This bracket is the base of a belt tower on a transom, 400 a year. Datum: its outer face (x = 0, positive inboard), the transom's top, and the shaft line (y = 0).

It holds:
- the outer bearing, 32 × 10 mm, of a 12 mm shaft at height 90, pushed in from inboard. A belt 20 mm outside pulls down with 545 N, and with 1,090 N in a jam; the shaft's next bearing is at x = 45.5
- two guide rods with M8 ends, 10.5 mm long, at x = 20, y = ±20
- a 10 mm upright plate centred on x = 47, with M5 threads at y = ±20 and holes for 4 mm pins at y = ±8 in its foot
- an M12 × 1 sensor at height 35, facing out

The rods and upright stand on one level, 11 mm up. A sliding block, whose outer face is at x = 8, comes to rest at height 113. M6 screws at x = 33 and 73.5, y = ±22, hold it down; it must shift 1 mm across for alignment. Sheltered, damp.

The bearing needs a wall and the rods need a floor, so the shape is an L. It is sawn 60 mm long from an extruded 6061-T6 angle. The foot is milled square to the leg, because rods and upright take their direction from it, and the bracket is anodised.

The leg is 10 mm thick. The bearing seat is bored 9 mm deep from inboard, against a 1 mm shoulder. In a jam the bearing carries 1,090 × 65.5 / 39.5 = 1,810 N, which presses on the seat with only 1,810 / (32 × 9) = 6 MPa. The leg's top at 113 mm is the block's rest; they overlap by only 2 mm, less a 0.4 mm rounded edge, enough for a resting face.

The foot is 80 × 11 mm, so the 10.5 mm studs thread in fully. The upright's screws are countersunk from below to leave the underside flat, and its pins are pressed in. Four cross slots, 6.6 mm wide, allow the 1 mm shift each way. The sensor screws straight into the leg.

The part in build123d (millimetres):

```python
"""Tower bracket. The origin is on the outer corner, and x is negative inboard, opposite to the brief's.

TOWER_X, FOOT_BOLTS_X, UPRIGHT_X and ROD_X count from the transom's middle; TOWER_X is the outer face.
"""

import math
from build123d import *

LEAD = 0.5  # lead-in chamfer
CLEAR = {4: 4.5, 5: 5.5, 6: 6.6}  # ISO 273 clearance holes
SINK = {5: 11.2, 6: 13.4}  # ISO 10642 heads
DOWEL_TIGHT = 3.98
EDGE_R = 0.4  # corners of extruded sections
FLAT_W, FLAT_T = 60, 10  # the bracket's length along y, and its leg's thickness
SHAFT_H = 90
SEAT_D, SHOULDER_T, SHOULDER_D = 31.99, 1, 29  # 32 M7
SLOT_Y = (10, 23)
PAIR_Y = 20  # rods and the upright's screws
TOWER_X, FOOT_L, FOOT_T, BRACKET_H = 465, 80, 11, 113
FOOT_BOLTS_X = (391.5, 432)
BRACKET_HOLE_D, BRACKET_HOLE_R, BRACKET_HOLE_ANGLES = 4, 21, (-35, 35, 180)
UPRIGHT_X = 418
DOWEL_Y = 8
ROD_X = 445
ROD_THREAD = 8
SWITCH_H = 35
SWITCH_D = 12
SIDES = (-1, 1)
DOWN = (Align.CENTER, Align.CENTER, Align.MAX)


def lead_in(d):
    """Chamfers the mouth of a bore."""
    Cone(d / 2, d / 2 + LEAD, LEAD, align=DOWN, mode=Mode.SUBTRACT)


def bore(d, depth):
    Cylinder(d / 2, depth, align=DOWN, mode=Mode.SUBTRACT)


def seat(d, depth):
    bore(d, depth)
    lead_in(d)


def bearing_seat(shoulder=SHOULDER_T):
    seat(SEAT_D, FLAT_T - shoulder)
    bore(SHOULDER_D, FLAT_T)


def countersunk(size, depth, head):
    bore(CLEAR[size], depth)
    Cone(0, head / 2, head / 2, align=DOWN, mode=Mode.SUBTRACT)


def foot_slots(rows):
    """Slots that let the bracket be aligned across the transom."""
    with BuildSketch() as slots:
        with Locations([(x, side * sum(SLOT_Y) / 2) for x in rows for side in SIDES]):
            SlotCenterToCenter(SLOT_Y[1] - SLOT_Y[0], CLEAR[6], rotation=90)
    return slots.sketch


def bracket_holes():
    """Height and y of the three small holes round the outer bearing."""
    return [(SHAFT_H + BRACKET_HOLE_R * math.cos(math.radians(a)), BRACKET_HOLE_R * math.sin(math.radians(a))) for a in BRACKET_HOLE_ANGLES]


underside = Plane.XY.rotated((180, 0, 0))
inner_face = Plane((-FLAT_T, 0, 0), x_dir=(0, 0, 1), z_dir=(-1, 0, 0))
with BuildPart() as bracket:
    with BuildSketch(Plane.XZ.offset(-FLAT_W / 2)) as profile:
        Polygon((0, 0), (0, BRACKET_H), (-FLAT_T, BRACKET_H), (-FLAT_T, FOOT_T), (-FOOT_L, FOOT_T), (-FOOT_L, 0), align=None)
        fillet(profile.vertices().group_by(Axis.Y)[-1], EDGE_R)  # the foot is milled square
    extrude(amount=FLAT_W)
    extrude(foot_slots([x - TOWER_X for x in FOOT_BOLTS_X]), amount=FOOT_T, mode=Mode.SUBTRACT)
    with Locations(inner_face):
        with Locations((SHAFT_H, 0)):
            bearing_seat()
        with Locations(bracket_holes()):
            bore(BRACKET_HOLE_D, FLAT_T)
        with Locations((SWITCH_H, 0)):
            bore(SWITCH_D, FLAT_T)
    with Locations(underside):
        with Locations([(ROD_X - TOWER_X, side * PAIR_Y) for side in SIDES]):
            bore(ROD_THREAD, FOOT_T)
        with Locations([(UPRIGHT_X - TOWER_X, side * PAIR_Y) for side in SIDES]):
            countersunk(5, FOOT_T, SINK[5])
        with Locations([(UPRIGHT_X - TOWER_X, side * DOWEL_Y) for side in SIDES]):
            bore(DOWEL_TIGHT, FOOT_T)

result = bracket.part
```
